Molten slag rains through the table of a laser cutting machine. This part keeps it off a painted cross tube and is replaced when worn.

Datum: the tube's top face.
- The tube is 150 mm wide. The covered length lies between two upright plates 812 mm apart.
- Two M8 threads in the tube's rear face, 24 below the top, 156 and 656 from one of the plates.
- Fume ports in the front face, their upper edges 36 below the top, must stay open but not catch falling slag.
- The sheet supports above come down to 42 over the top face.
- Slag must run off rather than pile up, and heat should not pass straight into the tube.
- The shop makes 400 a year; customers fit the spares with a hex key.

A roof sheds slag and leaves air under it, so the shield is one plate folded into two slopes and a rear wall. The ridge's underside stands 36 mm over the tube and the slopes fall at about 20 degrees. With 4 mm plate the ridge ends roughly 2 mm below the lowest sheet support, which is as steep as the room allows.

At the front the eave overhangs the tube by 10 mm. Slag drips past the ports, and nothing hangs in front of them. At the rear a 50 mm wall lies against the tube, with two 9 mm holes for the M8 screws. This is the only contact, so little heat is passed on.

The length is 808 mm, with 2 mm free at each end for expansion and for lifting it out. The part is laser cut and bent from S235 with a 6 mm inside radius. It stays in its mill scale, since paint would burn off.

CAD program (build123d, mm):

```python
"""Heat shield. Heights count from the floor, 630 below the tube's top face. x runs from the tube's middle to its rear; the upright plates stand at y = 44 and 856."""

import math
from collections import defaultdict
from dataclasses import dataclass, replace
from build123d import *

REAR = (1, 0, 0)
BOTH = (-1, 1)
CUT = Mode.SUBTRACT
COVER_GAP = 0.3
TUBE = 150
HEADER_H = 200
PIT_HALF = 860
SILL_Z = 130
GIRDER_Z = SILL_Z + 2 * TUBE
HEADER_TOP = GIRDER_Z + HEADER_H
SPINE_W = 80
SHIELD_T, SHIELD_Z, SHIELD_EAVE, SHIELD_GAP = 4, (586, 636, 666), 10, 2  # heights: foot, eaves, ridge
COMB_T = 4
CLEARANCE = {3: 3.4, 4: 4.5, 5: 5.5, 6: 6.6, 8: 9, 10: 11, 24: 26}
COUNTERBORE = {4: 8, 5: 10, 6: 11, 8: 14}
CAP = "ISO4762"
BUTTON = "ISO7380"
SUNK = "ISO10642"
SCREW_KINDS = {CAP: "Cap", BUTTON: "Button", SUNK: "Countersunk"}


@dataclass(frozen=True)
class Screws:
    """A pattern of like screws. Each seat is under a head, its z toward the head; grip is from there to the tapped face."""
    norm: str
    d: int
    length: int
    grip: float
    seats: tuple

    def on(self, *frames):
        return replace(self, seats=tuple(frame * seat for frame in frames for seat in self.seats))

    def seen_from(self, frame):
        return self.on(frame.inverse())

    @property
    def name(self):
        return f"{SCREW_KINDS[self.norm]} screw M{self.d}x{self.length}"


def facing(point, way, across=None):
    return Plane(point, x_dir=across, z_dir=way).location


def mirrored(norm, d, length, grip, way, points):
    """A pattern on the far side, and its mirror image on the near side."""
    return Screws(norm, d, length, grip, tuple(facing((x, s * y, z), (way[0], s * way[1], way[2])) for s in BOTH for x, y, z in points))


WALL_SCREW_Z = HEADER_TOP - 24
HEADER_SHIELD_SCREWS = mirrored(CAP, 8, 12, SHIELD_T, REAR, [(TUBE / 2 + SHIELD_T, y, WALL_SCREW_Z) for y in (200, 700)])


def rod(d, z0, z1, at=(Location(),), mode=Mode.ADD):
    """A cylinder along the z of each place."""
    with Locations(*(place * Pos(0, 0, (z0 + z1) / 2) for place in at)):
        Cylinder(d / 2, abs(z1 - z0), mode=mode)


def bore(d, z0, z1, at=(Location(),)):
    rod(d, z0, z1, at, CUT)


def clearance(*patterns, sunk=0):
    """Clearance holes, counterbored by sunk above the heads' seats."""
    for p in patterns:
        bore(CLEARANCE[p.d], 0.5, -p.grip - 0.5, p.seats)
        if sunk:
            bore(COUNTERBORE[p.d], 0, sunk, p.seats)


def fold(t, metal, *walls, inside=None, radii=None):
    """Sheet of thickness t, folded from walls that are given by their sharp corners. The metal lies toward "metal" of the first wall.
    Each further wall is bent from the first one that shares an edge with it (inside radius t if not given, or radii[its number]); other shared edges are corner seams."""
    walls = [[Vector(p) for p in wall] for wall in walls]
    edges = lambda wall: list(zip(wall, wall[1:] + wall[:1]))
    normal = lambda wall: sum((a.cross(b) for a, b in edges(wall)), Vector()).normalized()

    def shared(one, other):
        for i, (a, b) in enumerate(edges(one)):
            along = (b - a).normalized()
            for j, ends in enumerate(edges(other)):
                low, high = sorted((p - a).dot(along) for p in ends)
                if all((p - a).cross(along).length < 1e-6 for p in ends) and min(high, (b - a).length) - max(low, 0) > t:
                    yield i, j, along, (ends[1] - ends[0]).dot(along) > 0

    if normal(walls[0]).dot(Vector(metal)) > 0:
        walls[0].reverse()
    setbacks, bends = defaultdict(float), []
    for k, wall in enumerate(walls[1:], 1):
        neighbours = [n for n in range(k) if any(shared(walls[n], wall))]
        if next(shared(walls[neighbours[0]], wall))[3]:
            wall.reverse()
        for n, (i, j, along, _) in ((n, edge) for n in neighbours for edge in shared(walls[n], wall)):
            angle = math.atan2(normal(walls[n]).cross(normal(wall)).dot(along), normal(walls[n]).dot(normal(wall)))
            radius = (radii or {}).get(k, inside or t) + (t if angle > 0 else 0)
            if n == neighbours[0]:
                bends.append((n, i, k, j, along, angle, radius))
            setbacks[n, i] = setbacks[k, j] = radius * math.tan(abs(angle) / 2) if n == neighbours[0] else t * math.tan(angle / 2) + COVER_GAP / 2
    flats = []
    for k, wall in enumerate(walls):
        inward = [normal(wall).cross((b - a).normalized()) for a, b in edges(wall)]
        flats.append([])
        for i, corner in enumerate(wall):
            before, after, cos = setbacks[k, (i - 1) % len(wall)], setbacks[k, i], inward[i - 1].dot(inward[i])
            flats[k].append(corner + (inward[i - 1] * (before - cos * after) + inward[i] * (after - cos * before)) / (1 - cos * cos))
        extrude(Face(Wire.make_polygon(flats[k])), amount=t, dir=-normal(wall))
    for n, i, k, j, along, angle, radius in bends:
        (a, b), (c, d), out = edges(flats[n])[i], edges(flats[k])[j], normal(walls[n])
        a, b = a + along * max(0, (d - a).dot(along)), b + along * min(0, (c - b).dot(along))
        axis = Axis(a - out * math.copysign(radius, angle), along * math.copysign(1, angle))
        add(Solid.revolve(Face(Wire.make_polygon([a, b, b - out * t, a - out * t])), abs(math.degrees(angle)), axis))


def flange(a, b, reach):
    """A wall that stands on the edge from a to b."""
    return [a, b, Vector(b) + Vector(reach), Vector(a) + Vector(reach)]


y0 = SPINE_W / 2 + COMB_T
y1 = PIT_HALF - COMB_T
past_spine = 0

foot, eaves, ridge = SHIELD_Z
profile = [(x, y0 + SHIELD_GAP, z) for x, z in ((TUBE / 2, foot), (TUBE / 2, eaves), (0, ridge), (-TUBE / 2 - SHIELD_EAVE, eaves))]
walls = [flange(a, b, (0, y1 - y0 - 2 * SHIELD_GAP - short, 0)) for a, b, short in zip(profile, profile[1:], (past_spine, 0, 0))]
with BuildPart() as roof:
    fold(SHIELD_T, REAR, *walls, inside=1.5 * SHIELD_T)
    clearance(HEADER_SHIELD_SCREWS)

result = roof.part
```
